- Job: hold cable housings against the frame tubes of a bicycle while letting them slide lengthwise.
- Housings: 5 mm outside diameter. Two positions carry two housings side by side; two positions carry one. One part should serve all four.
- Neighbours: two guides sit under a main tube whose underside is rounded to 23 mm radius, 160 mm apart. Two sit on top of a chain stay rounded to 8 mm radius, 182 mm apart.
- The tubes are aluminium 6061 in a welded frame, which is heat treated and then powder coated, about 0.07 mm thick.
- Load: only the drag and stiffness of the housings.
- Outdoors, with rain and road salt.
- Quantity: 120,000 a year, four per bicycle.

Two 5 mm housings side by side need an opening 10 mm wide, so the guide is a flat oval tube. Its opening is 11.4 × 5.4 mm, which still clears the housings after 0.07 mm of powder on each face. A single housing also slides freely in it.

The wall is 1.8 mm, making the outside 15 × 9 mm. The broad flat side lies along the rounded back of either tube, so the same piece fits both and leaves a groove on each side for the weld.

The material is 6061, like the frame, so it can be welded on and aged with it. At 120,000 a year an extrusion is the obvious stock: each guide is a 12 mm slice, sawn square and tumbled to take the burrs off the edges that the housings rub on. It needs no drilling or bending.

The model, in CadQuery:

```python
"""Cable guide."""

import cadquery as cq

GUIDE_W, GUIDE_H, GUIDE_L, GUIDE_WALL = 15, 9, 12, 1.8

result = (
    cq.Workplane("XY")
    .workplane(offset=-GUIDE_L / 2)
    .slot2D(GUIDE_W, GUIDE_H)
    .slot2D(GUIDE_W - 2 * GUIDE_WALL, GUIDE_H - 2 * GUIDE_WALL)
    .extrude(GUIDE_L)
)
```
